This lever pushes a tool changer's arm shaft out and back by 115 mm, swinging 58° about a fixed 20 mm pivot on two needle bearings, 26 mm outside, within 60 mm between thrust washers. Taking its face on the link's side as datum, a 16 mm link pin is pressed in 37.3 mm from the pivot axis, 7.7° off the line to the tip, and the link runs just outside that face; at 125 mm a roller, 22 mm across on a 10 mm stud, works from 40 to 52 mm behind the datum in a ring groove 22.03 mm wide whose flanges begin at 35 mm. The roller pushes with 700 N, and about 1,300 N at worst, in oil, and 300 levers are made yearly.

The link and the roller work in different planes, so the lever is a 13 mm web with a 60 mm hub at one end and a 39 mm post at the other. The roller's force acts about 40 mm off the web's middle and twists it with 51 N m, roughly 40 MPa at the narrow end, which ductile iron carries easily.

The post's last 4 mm reach between the ring's flanges, so its top 6 mm are cut down to a 20 mm neck, about 1 mm clear on each side. The stud is pressed in and locked by an M6 set screw from the lever's end.

GJS-600 is sand cast in this shape with 1.5° draft; machining the same form from solid would waste most of the block. The datum face is flat, and all three bores are parallel and bored in one fixture.

The model, in build123d:

```python
"""Rocker."""

from build123d import *

CLEAR = {5: 5.5, 6: 6.6, 8: 9}  # ISO 273 holes
DRAFT = 1.5
ROCKER_ARM = 125
ROCKER_PIN = (37, 5)
WEB_T = 13
TIP_H = 39
HUB_D = 42
HUB_H = 60
NEEDLE_SEAT = 25.97
TIP_STUD = 10
TIP_NECK, TIP_NECK_H = 20, 6  # reaches into the shift ring's groove
TIP_LOCK_H = 28
LOCK_THREAD = 15
PIN_HOLE = 16
UP = (Align.CENTER, Align.CENTER, Align.MIN)
DOWN = (Align.CENTER, Align.CENTER, Align.MAX)


def bored(d, depth):
    Cylinder(d / 2, depth, align=DOWN, mode=Mode.SUBTRACT)


ON_TIP_LOCK = Pos(ROCKER_ARM, 0, TIP_LOCK_H) * Rot(0, 90, 0)


def lever_casting(arm, height, eyes, stock):
    """A flat web between a long hub and the pad that carries the roller."""
    with BuildPart() as casting:
        with BuildSketch(Plane.XY.offset(-3)):
            for at, r in (((0, 0), HUB_D / 2 + 2), *eyes):
                with Locations(at):
                    Circle(r)
            make_hull()
        extrude(amount=HUB_H + 3 + stock, taper=DRAFT)
        split(bisect_by=Plane.XY.offset(-stock))
        with BuildSketch(Plane.XZ):
            Polygon((HUB_D / 2, WEB_T), (arm - 15, WEB_T), (arm - 11, 70), (HUB_D / 2 - 1.5, 70), align=None)
            fillet(vertices().group_by(Axis.Y)[0], 5)
            with Locations((arm - 30, height + stock)):
                Rectangle(arm + 30, HUB_H, align=Align.MIN)
        revolve(axis=Axis.Z, mode=Mode.SUBTRACT)
    return casting.part


def rocker_casting(stock=0):
    return lever_casting(ROCKER_ARM, TIP_H, [((ROCKER_ARM, 0), 14)], stock)


def lever_bores(arm, stud, pin, lock):
    for at, d in (((0, 0), NEEDLE_SEAT), ((arm, 0), stud), (pin, PIN_HOLE)):
        with Locations(at):
            Hole(d / 2)
    with Locations(lock * Pos(0, 0, LOCK_THREAD)):
        bored(6, LOCK_THREAD)
        Cylinder(CLEAR[6] / 2, arm, align=UP, mode=Mode.SUBTRACT)


def make_ring(bore, outside, width):
    with BuildPart() as ring:
        Cylinder(outside / 2, width, align=UP)
        Hole(bore / 2)
    return ring.part


with BuildPart() as rocker:
    add(rocker_casting())
    lever_bores(ROCKER_ARM, TIP_STUD, ROCKER_PIN, ON_TIP_LOCK)
    with Locations((ROCKER_ARM, 0, TIP_H - TIP_NECK_H)):
        add(make_ring(TIP_NECK, 60, TIP_NECK_H), mode=Mode.SUBTRACT)

result = rocker.part
```
